- Job: carries one drive wheel of an electric golf trolley and turns it. Datum: inner face of the bearing housing; z runs outward.
- Gearbox: 12 mm D-bore, flat 4.53 mm from the axis, open from z = 0 to −12.5.
- Bearings: two 6002 (15 bore, inner ring 20.4 outside), at z = 7 to 16 and 26 to 35.
- Lip seal for a 15 mm shaft at z = 36 to 40; the housing ends at 42 with a 17 mm hole.
- Wheel: slides on from outside; collar from z = 43, 12.05 mm hub bore from 60, cap peg from 94.
- Drive: 4 m6 × 32 cross pin at z = 47.
- Retention: a 2 mm sliding plate at z = 57.8 to 59.8, or 7 mm further out for free rolling; its locking edge stands 4.7 mm from the axis.
- Loads: 13.8 N m peak torque; 100 N side knock at 157.5 mm radius.
- Wet grass and grit. 6,000 a year.

The wheel must slide off outward, so diameters only step down from the bearings: 15 mm seats, then 11.95 mm to a tapered nose at z = 93, 1 mm short of the cap. A 19 mm shoulder between the bearings locates both inner rings.

The knock bends the shaft with 15.8 N m. At the pin hole that gives about 220 MPa, and in the 9.4 mm catch groove 193 MPa. Torque leaves at the pin, before the grooves, so they only see bending. Stainless 420 bar, bought quenched and tempered to 800 MPa, covers this and resists wet grass. Under the seal it is too soft: 800 MPa is about 22 HRC, and a lip that runs in grit needs at least 45 HRC, or it wears a groove and leaks. So the seal seat, z = 36 to 40, is induction-hardened to 45 HRC or more, at least 0.3 mm deep after grinding. The bar is ordered with at least 0.25% carbon to reach that, as 420 may have as little as 0.15%. The hardening ends short of the pin hole, which starts at z = 45 and is reamed in the softer steel.

It is turned from both ends, then hardened at the seal. After that the bearing and seal seats are ground in line, and the pin hole is reamed 0.02 mm under size for a press fit. A flat 4.5 mm from the axis takes the gearbox's torque. Two grooves, each 2.4 mm wide, give the plate 0.2 mm of play per side.

CAD program (FreeCAD, mm):

```python
"""Output shaft."""

import FreeCAD as App
import Part
from FreeCAD import Vector
from math import radians, tan

HUB_WIDTH = 40
TRACK = 560
DRIVE_X = 200
BEARING_6002 = (15, 20.4, 32, 9)
BEARING_Z = (7, 26)
SHAFT_D, SHAFT_SHOULDER, SHAFT_START, SHAFT_END, SHAFT_FLAT = 12, 19, -12, 93, 4.5
SHAFT_PLAY, SHAFT_STEP, CENTRE_DEPTH = 0.05, 43, 2
DRIVE_PIN_D = 4
DRIVE_PIN_Z = 47
HUB_Z = TRACK / 2 - DRIVE_X - HUB_WIDTH / 2
CATCH_THICK = 2
CATCH_HOLE = 13
CATCH_TRAVEL = 1.8
CATCH_PLAY = 0.2
FREE_WHEEL = 7  # a second groove holds the wheel this far out, clear of the drive pin, for pushing
CATCH_GROOVE_D = CATCH_HOLE - 2 * CATCH_TRAVEL


def ring(outside, bore, start, end):
    base, height = Vector(0, 0, start), end - start
    return Part.makeCylinder(outside / 2, height, base).cut(Part.makeCylinder(bore / 2, height, base))


SHAFT_SEAT = BEARING_6002[0] + 0.005  # k5; under the seal, z = 36 to 40, induction-hardened to 45 HRC or more before grinding
SHAFT_GROOVES = [(z - CATCH_THICK - 2 * CATCH_PLAY, z) for z in (HUB_Z, HUB_Z + FREE_WHEEL)]


def shaft_profile():
    end, seat, shoulder = (SHAFT_D - SHAFT_PLAY) / 2, SHAFT_SEAT / 2, SHAFT_SHOULDER / 2
    inner = BEARING_Z[0] + BEARING_6002[3]
    return [(end - 0.6, SHAFT_START), (end, SHAFT_START + 0.6), (end, 4), (seat - 0.5, 4), (seat, 5), (seat, inner), (shoulder, inner),
            (shoulder, BEARING_Z[1]), (seat, BEARING_Z[1]), (seat, SHAFT_STEP - 1), (seat - 0.5, SHAFT_STEP), (end, SHAFT_STEP),
            (end, SHAFT_END - 3), (end - 1.7, SHAFT_END)]


points = [(0, SHAFT_START), *shaft_profile(), (CENTRE_DEPTH * tan(radians(30)), SHAFT_END), (0, SHAFT_END - CENTRE_DEPTH)]
outline = Part.makePolygon([Vector(x, 0, z) for x, z in points + points[:1]])
shaft = Part.Face(outline).revolve(Vector(0, 0, 0), Vector(0, 0, 1), 360)

for start, end in SHAFT_GROOVES:
    shaft = shaft.cut(ring(SHAFT_SHOULDER, CATCH_GROOVE_D, start, end))

flat = Part.makeBox(SHAFT_D, 10, 20, Vector(-SHAFT_D / 2, SHAFT_FLAT, 1 - 20))
shaft = shaft.cut(flat)

pin_bore = Part.makeCylinder((DRIVE_PIN_D - 0.02) / 2, SHAFT_D + 2, Vector(SHAFT_D / 2 + 1, 0, DRIVE_PIN_Z), Vector(-1, 0, 0))
shaft = shaft.cut(pin_bore)

result = shaft.removeSplitter()
Part.show(result)
```
